This bracket holds the motor and upper bearings of a router's vertical screw; 120 a year. Zero is the screw's axis at the motor's face; z runs down, y toward the moving head.

- Motor: 11 kg, 130 square, 110 pilot 6 high, M8 on a 145 circle.
- Coupling: 66 in diameter, z 26 to 94, its clamp screws tightened from the head's side with the head lowered. A 43 mm locknut follows, to z 122.
- Bearings: two 25 x 62 x 15, ending 6 inside a lower face at z 180, with a 32 x 52 x 7 seal above. A cap takes six M6 on a 77 circle.
- Saddle: seats at y 28, M10 threads at x ±78, z 52 and 160, and two 8 mm dowels, at x -78, z 88 and x 78, z 124, their holes reamed through both pieces once the bracket is set true to the rails. Its top edge is at z 18. Between the seats runs a channel 112 wide, with its floor at y -50.
- The head passes at y 71, its rails' inner sides at x ±99.

Thrust peaks at 10.2 kN. Dusty air.

Motor and bearings must share one axis inside a narrow channel, so I make the bracket one grey iron sand casting, parted along the front of its ears, and bore both seats in it.

The body is 100 mm wide and reaches 44 mm behind the axis, 6 mm clear of the channel all round. Two ears, 22 mm thick and out to x ±94, hang it on the saddle and pass the rails by 5 mm. Four M10 at about 26 kN each and a friction of 0.15 hold 15.6 kN, against 10.2. The dowels keep the alignment.

The motor's flange is wider than the channel, so it sits above the saddle: 17 mm thick, it ends 1 mm over the top edge. Its M8 holes go right through.

A pocket 78 mm wide, from z 22 to 126, opens toward the head, so the coupling's screws can be reached when the head is down. Below it, 54 mm of solid boss holds the bearings and seal, bored from the lower face.

CAD program (build123d, mm):

```python
"""Z motor bracket."""

import math
from functools import cache
from typing import NamedTuple
from build123d import *
from build123d.topology import SkipClean

CUT, ASIDE = Mode.SUBTRACT, Mode.PRIVATE  # features that are set aside are added or cut together
PX = (1, 0, 0)
NZ = (0, 0, -1)
SIDES = (-1, 1)
PITCH = {4: 0.7, 5: 0.8, 6: 1, 8: 1.25, 10: 1.5, 12: 1.75, 20: 2.5, 24: 3}
TAP_DRILL = {4: 3.3, 5: 4.2, 6: 5, 8: 6.8, 10: 8.5, 12: 10.2, 20: 17.5, 24: 21}
CLEARANCE = {4: 4.5, 5: 5.5, 6: 6.6, 8: 9, 10: 11, 12: 13.5, 20: 22}
COUNTERBORE = {6: 11, 8: 15, 10: 18, 12: 20}
STOCK = 2  # machining stock on castings
DRAFT = 1
POINT = 1  # a tapped hole ends in a cone
FLANGED_H = 48
SERVO_W = 130
SERVO_PILOT = 110
SERVO_PILOT_H = 6
SERVO_PCD = 145
COUPLING_D = 66
BEARING_W = 15
SEAL_W = 7
CAP_SPIGOT = 6
SADDLE_SEAT = -150
Z_SCREW_Y = -122
HEAD_BACK = SADDLE_SEAT - FLANGED_H


class Drive(NamedTuple):
    """One feed drive. Its frame has z along the screw, from the motor's flange, and y toward the slide that it moves."""
    frame: Plane
    screw: float
    lead: float
    journal: float
    land: float  # shoulder that the seals run on
    bearing: float
    seal: float
    cap: float
    cap_pcd: float
    locknut: float
    buffer: tuple  # diameter, and how far it stands out of the cap
    motor: float  # length without the encoder
    pocket: float  # end of the coupling pocket
    bracket: float  # length of the motor bracket
    tail: float  # inner face of the tail block
    nut: tuple  # DIN 69051: body, flange, bolt circle, across flats, flange thickness, length, screw size
    nut_at: float  # face that the nut's flange lies on
    reach: float  # from the screw to the slide


Z_MOTOR_Z = 1753
Z = Drive(Plane((0, Z_SCREW_Y, Z_MOTOR_Z), PX, NZ), 32, 10, 25, 32, 62, 52, 92, 77, 43, (50, 18), 168, 126, 180,
          Z_MOTOR_Z - 1162, (50, 80, 65, 62, 14, 110, 8), 334, Z_SCREW_Y - HEAD_BACK)
BRACKET_RISE, BRACKET_BASE, BRACKET_BASE_T, BRACKET_WALL = 60, (117, 15), 25, 22  # axis over the base; its half width and start
BRACKET_BOLTS, BRACKET_DOWELS = [(s * 100, z) for s in SIDES for z in (58, 133, 208)], [(-100, 95), (100, 170)]
Z_BRACKET_HALF, Z_BRACKET_EAR, Z_BRACKET_FLANGE = 50, (94, 22, 34), 16  # ear: half width, thickness, start
Z_BRACKET_BOLTS, Z_BRACKET_DOWELS = [(s * 78, z) for s in SIDES for z in (52, 160)], [(-78, 88), (78, 124)]


def plane(axis, at):
    """The sketch plane across an axis. Its coordinates are the other two, in order."""
    return {"X": Plane.YZ.offset(at), "Y": Plane.XZ.offset(-at), "Z": Plane.XY.offset(at)}[axis]


def point(axis, at, u, v):
    return {"X": (at, u, v), "Y": (u, at, v), "Z": (u, v, at)}[axis]


def push(sketch, axis, start, end, mode, draft):
    return extrude(sketch, abs(end - start), dir=point(axis, math.copysign(1, end - start), 0, 0), taper=draft, mode=mode).solids()


def facing(axis, start, end, sketch):
    """A sketch's faces on their plane, looking the way that they are extruded."""
    way = Vector(point(axis, end - start, 0, 0))
    return [f if f.normal_at().dot(way) > 0 else -f for f in (plane(axis, start) * sketch).faces()]


def pads(axis, rectangles, start, end, mode=Mode.ADD, r=0, draft=0):
    with BuildSketch() as section:
        for u0, u1, v0, v1 in rectangles:
            with Locations(((u0 + u1) / 2, (v0 + v1) / 2)):
                RectangleRounded(abs(u1 - u0), abs(v1 - v0), r) if r else Rectangle(abs(u1 - u0), abs(v1 - v0))
    return push(facing(axis, start, end, section.sketch), axis, start, end, mode, draft)


def rounds(axis, centres, d, start, end, mode=Mode.ADD):
    with BuildSketch() as section:
        with Locations(*centres):
            Circle(d / 2)
    return push(facing(axis, start, end, section.sketch), axis, start, end, mode, 0)


def turned(profile, mode=Mode.ADD):
    """Revolves (diameter, z) corners about Z."""
    with BuildSketch(Plane.XZ) as section:
        Polygon(*[(d / 2, z) for d, z in profile], align=None)
    revolve(section.sketch, Axis.Z, mode=mode)


def circle(diameter, angles):
    return [(diameter / 2 * math.cos(math.radians(a)), diameter / 2 * math.sin(math.radians(a))) for a in angles]


def both(rectangles):
    """Rectangles and their mirror images about u = 0."""
    return [(*sorted((s * u0, s * u1)), v0, v1) for u0, u1, v0, v1 in rectangles for s in SIDES]


class Seat(NamedTuple):
    """A machined flat: it looks along "up" and lies at "at". The stock over it is cut away within the rectangle."""
    name: str
    up: str
    at: float
    rectangles: list
    stock: float = STOCK + 1


def machined(*seats):
    add([stock for s in seats for stock in pads(s.up[1], s.rectangles, s.at, s.at + float(s.up[0] + "1") * s.stock, ASIDE)], mode=CUT)


class Holes(NamedTuple):
    """A pattern of holes that are drilled "along" from the level "at". kind: tap, clear (both by screw size), ream or drill."""
    name: str
    kind: str
    size: float
    along: str
    at: float
    centres: list
    depth: float
    sink: float = 0  # depth of the counterbore
    lead: float = 0  # stock or slope before the level
    lean: float = 0  # of the drill, about Y

    @property
    def way(self):
        return Vector(point(self.along[1], float(self.along[0] + "1"), 0, 0)).rotate(Axis.Y, self.lean)

    @property
    def mouths(self):
        return [Vector(point(self.along[1], self.at, u, v)) for u, v in self.centres]

    @property
    def drill(self):
        return {"tap": TAP_DRILL, "clear": CLEARANCE}.get(self.kind, {}).get(self.size, self.size)

    @property
    def drill_depth(self):
        return self.depth + (math.ceil(3 * PITCH[self.size]) if self.kind == "tap" else 0)

    def seats(self, sink=None):
        """Where the heads of the screws bear."""
        return [Plane(p + self.way * (self.sink if sink is None else sink), z_dir=-self.way).location for p in self.mouths]


def drilled(*patterns):
    tools = []
    for holes in patterns:
        steps = [(COUNTERBORE[holes.size], holes.sink)] if holes.sink else []
        steps += [(holes.size if holes.kind == "tap" else holes.drill, holes.depth)]
        profile, top = [(0, holes.lead)], holes.lead
        for d, depth in steps:
            profile, top = [*profile, (d, top), (d, -depth)], -depth
        with BuildPart(mode=ASIDE) as tool:
            turned([*profile, (0, top - POINT * (holes.kind == "tap"))])
        tools += [place * tool.part.solid() for place in holes.seats(0)]
    with SkipClean():
        add(tools, mode=CUT)


class Bore(NamedTuple):
    """Steps (diameter, depth) that are bored along the screw from the face at "at"."""
    name: str
    along: str
    at: float
    steps: list
    lead_ins: int = 1  # so many steps have a chamfered mouth


def bored(*bores):
    for bore in bores:
        way, profile, top = float(bore.along[0] + "1"), [(0, bore.at)], bore.at
        for k, (d, depth) in enumerate(bore.steps):
            mouth = [(d + 2 * LEAD_IN, top), (d, top + way * LEAD_IN)] if k < bore.lead_ins else [(d, top)]
            profile, top = [*profile, *mouth, (d, bore.at + way * depth)], bore.at + way * depth
        turned([*profile, (0, top)], CUT)


LEAD_IN = 0.8
SERVO_SCREWS = circle(SERVO_PCD, (45, 135, 225, 315))
SEAT_DEPTH = CAP_SPIGOT + 2 * BEARING_W
SEAL_DEPTH = SEAT_DEPTH + SEAL_W + 3


def cap_screws(drive):
    return circle(drive.cap_pcd, range(0, 360, 60))


def bearing_seat(drive, along, at, length):
    return Bore("bearing and seal seats", along, at, [(drive.bearing, SEAT_DEPTH), (drive.seal, SEAL_DEPTH), (drive.land + 4, length)], 2)


def seat_core(drive, face, way, end):
    """The cored hole that a bearing seat is bored from."""
    step = face + way * (SEAT_DEPTH - STOCK - 1)
    return [(0, face - way * 8), (drive.bearing - 6, face - way * 8), (drive.bearing - 6, step), (drive.land - 2, step), (drive.land - 2, end), (0, end)]


def motor_bracket_features(drive):
    """Seats, bores and holes."""
    ends = [Seat("motor face", "-Z", 0, [(-70, 70, -70, 70)], 6), Seat("cap face", "+Z", drive.bracket, [(-BRACKET_BASE[0] - 4, BRACKET_BASE[0] + 4, -70, 70)], 6)]
    bores = [Bore("motor pilot", "+Z", 0, [(SERVO_PILOT, SERVO_PILOT_H + 1)]), bearing_seat(drive, "-Z", drive.bracket, drive.bracket - drive.pocket + 4)]
    holes = [Holes("motor screws", "tap", 8, "+Z", 0, SERVO_SCREWS, 21 if drive is Z else 15), Holes("cap screws", "tap", 6, "-Z", drive.bracket, cap_screws(drive), 15)]
    if drive is Z:
        seat = Z_SCREW_Y - SADDLE_SEAT
        base = Seat("ear seats", "-Y", seat, both([(Z_BRACKET_HALF + 2, Z_BRACKET_EAR[0] + 4, Z_BRACKET_EAR[2] - 1, drive.bracket + 5)]))
        holes += [Holes("fixing screws", "clear", 10, "-Y", seat + Z_BRACKET_EAR[1], Z_BRACKET_BOLTS, Z_BRACKET_EAR[1] + 3, 7),
                  Holes("dowels", "ream", 8, "+Y", seat, Z_BRACKET_DOWELS, Z_BRACKET_EAR[1] + 1)]
    else:
        base = Seat("base", "-Y", -BRACKET_RISE, [(-BRACKET_BASE[0] - 4, BRACKET_BASE[0] + 4, -6, drive.bracket + 6)])
        holes += [Holes("fixing screws", "clear", 12, "-Y", BRACKET_BASE_T - BRACKET_RISE, BRACKET_BOLTS, BRACKET_BASE_T + 3, 12),
                  Holes("dowels", "ream", 8, "+Y", -BRACKET_RISE, BRACKET_DOWELS, BRACKET_BASE_T + 1)]
    return [base, *ends], bores, holes


@cache
def cast_z_motor_bracket():
    """It hangs in the saddle's channel by two ears."""
    seat, end = Z_SCREW_Y - SADDLE_SEAT, Z.bracket + STOCK + 2
    parting = seat + Z_BRACKET_EAR[1]
    with BuildPart() as bracket:
        pads("Y", [(-Z_BRACKET_HALF, Z_BRACKET_HALF, 0, end)], parting, -44, r=5, draft=DRAFT)
        pads("Y", [(-Z_BRACKET_EAR[0], Z_BRACKET_EAR[0], Z_BRACKET_EAR[2], end)], parting, seat - STOCK, r=5, draft=DRAFT)
        for side in SIDES:
            pads("Y", [(-SERVO_W / 2 - 1, SERVO_W / 2 + 1, -STOCK - 2, Z_BRACKET_FLANGE + 1)], parting, side * SERVO_W / 2, r=3, draft=DRAFT)
        pads("Y", [(-39, 39, BRACKET_WALL, Z.pocket)], parting, -36, CUT, r=8, draft=DRAFT)
        rounds("Z", [(0, 0)], COUPLING_D + 4, -8, BRACKET_WALL + 4, CUT)
        turned(seat_core(Z, Z.bracket, -1, Z.pocket - 4), CUT)
    return bracket.part


def finished(casting, seats, bores, holes):
    with BuildPart() as piece:
        add(casting)
        machined(*seats)
        bored(*bores)
        drilled(*holes)
    return piece.part


result = finished(cast_z_motor_bracket(), *motor_bracket_features(Z))
```
